Please design the fixed pin on which a wheel-carrying arm of a warehouse carrier rocks by 3° each way. All distances run inward from the outer face of the outer support plate.

- Outer support: 0 to 12 mm, hole 25 H7.
- Two bronze bushes in the arm, bore 25 H7: 12.5 to 32.5 mm and 135.5 to 155.5 mm.
- Inner support: 156 to 162 mm, hole 25 H7, reamed in line with the other.
- A 6 mm keeper plate is screwed flat on the outer face. Its straight lower edge lies 7.5 mm above the pin's axis, and it must stop the pin from turning and creeping.

There is 10 mm free beyond the inner support and 40 mm outside. Up to 9.5 kN comes almost wholly through the outer bush. The pin goes in from outside and comes out for bush changes. 600 a year.

With 9.5 kN on the outer bush, 16.5 mm from the middle of the near support and 136.5 mm from the far one, the pin bends with 140 Nm. At 25 mm diameter that is 91 MPa, modest for C45. Wear matters more than strength, since small swings on one spot rub the same patch. The running length is therefore induction-hardened and ground to 25 f7.

The pin is 180 mm long. It passes the inner support by 4 mm, so the whole hole bears, and stands 14 mm out of the outer one. There a slot 5 mm deep and 6.5 mm wide takes the keeper's edge. Its flat floor stops rotation and its sides stop creep, with 0.5 mm of play on the 6 mm plate.

Both ends have 1 mm chamfers to find the bushes and the far hole. Turning from bar suits such a plain shape.

CAD program (FreeCAD, mm):

```python
"""Pivot pin. z = 0 is the outer face of the outer support plate (the cheek), where the keeper lies in the slot; z runs outward, against the brief's distances."""

import FreeCAD as App
import Part
from FreeCAD import Vector

LEAD_IN = 1
PLATE, THICK, SLOT_PLAY = 6, 12, 0.5
BAY_W = 288
CHEEK_Y = 294
SLIP = 0.04  # clearance off a shaft or pilot
PIN_D, PIN_OUT, PIN_IN, PIN_SLOT = 25, 14, 4, 5  # 25 f7 in H7
PIN_L = CHEEK_Y + THICK + PIN_OUT - BAY_W / 2 + PIN_IN

pin = Part.makeCylinder((PIN_D - SLIP) / 2, PIN_L, Vector(0, 0, PIN_OUT - PIN_L))
pin = pin.makeChamfer(LEAD_IN, [e for e in pin.Edges if isinstance(e.Curve, Part.Circle)])

slot = Part.makeBox(
    2 * PIN_D,
    PIN_D / 2 + PIN_SLOT,
    PLATE + SLOT_PLAY,
    Vector(-PIN_D, PIN_D / 2 - PIN_SLOT, 0),
)
pin = pin.cut(slot)

result = pin
Part.show(result)
```
